- Shares a 65 V battery's current among four motor leads; one bar for each pole.
- Datum: z along the bar, from the box's reference line.
- Battery contact: M5 screw at z 88. Circuit board pillar: M3 at z 68. Fixing to the box: 2.9 mm tapping screw at z −47.
- Motor leads, M5 ring lugs: plus pole at z 10, −2, −26 and −38; minus pole at z 22, 10, −14 and −26.
- All screws enter from the front; there is no access behind.
- Room: z −54 to 98, 18 mm wide.
- Current: 212 A steady, 620 A for up to 10 s. Closed box, up to 40 °C outside.
- 400 a year, both poles together.

The lead positions of both poles fall on one 12 mm pitch, so six tapped holes from z 22 to −38 let the same bar serve either side. Two are spare on each.

Section follows from current. I take flat copper, 16 × 5 mm. Where the full current passes an M5 hole, 11 × 5 = 55 mm² remain, and 212 A is 3.9 A/mm². From contact to first lead hole the bar makes about 0.7 W. A 620 A burst for 10 s warms that narrow section by some 7 K, even if no heat escapes.

The 5 mm thickness also gives M5 screws one diameter of thread, so no nuts are needed behind. The bar is sawn to 146 mm, drilled and tapped, and stays bare copper inside the gasketed box. The fixing hole is plain, 3.4 mm.

The model, in build123d:

```python
"""Busbar."""

from build123d import *

Y = Vector(0, 1, 0)
CUT = Mode.SUBTRACT
CLEAR = {3: 3.4, 4: 4.5, 5: 5.5, 6: 6.6, 8: 9}  # ISO 273 medium
LEAD_IN = 0.5
BAR_W = 16
BAR_T = 5
BAR_Z = (-52, 94)
BAR_STUDS, BAR_FEED, BAR_TAP, BAR_FOOT = [22 - 12 * k for k in range(6)], 88, 68, -47


def block(xs, ys, zs, mode=Mode.ADD):
    with Locations((sum(xs) / 2, sum(ys) / 2, sum(zs) / 2)):
        Box(*(abs(b - a) for a, b in (xs, ys, zs)), mode=mode)


def across(width):
    return -width / 2, width / 2


def cylinder(at, way, diameter, length):
    return Solid.make_cylinder(diameter / 2, length, Plane(origin=at, z_dir=way))


def cone(at, way, first, last, length):
    return Solid.make_cone(first / 2, last / 2, length, Plane(origin=at, z_dir=way))


def hole(at, way, diameter, depth, lead_in=False):
    add(cylinder(at, way, diameter, depth), mode=CUT)
    if lead_in:
        add(cone(at, way, diameter + 2 * LEAD_IN, diameter, LEAD_IN), mode=CUT)


with BuildPart() as bar:
    block(across(BAR_W), (0, BAR_T), BAR_Z)
    for z, d in [*((z, 5) for z in (*BAR_STUDS, BAR_FEED)), (BAR_TAP, 3), (BAR_FOOT, CLEAR[3])]:
        hole((0, 0, z), Y, d, BAR_T)

result = bar.part
```
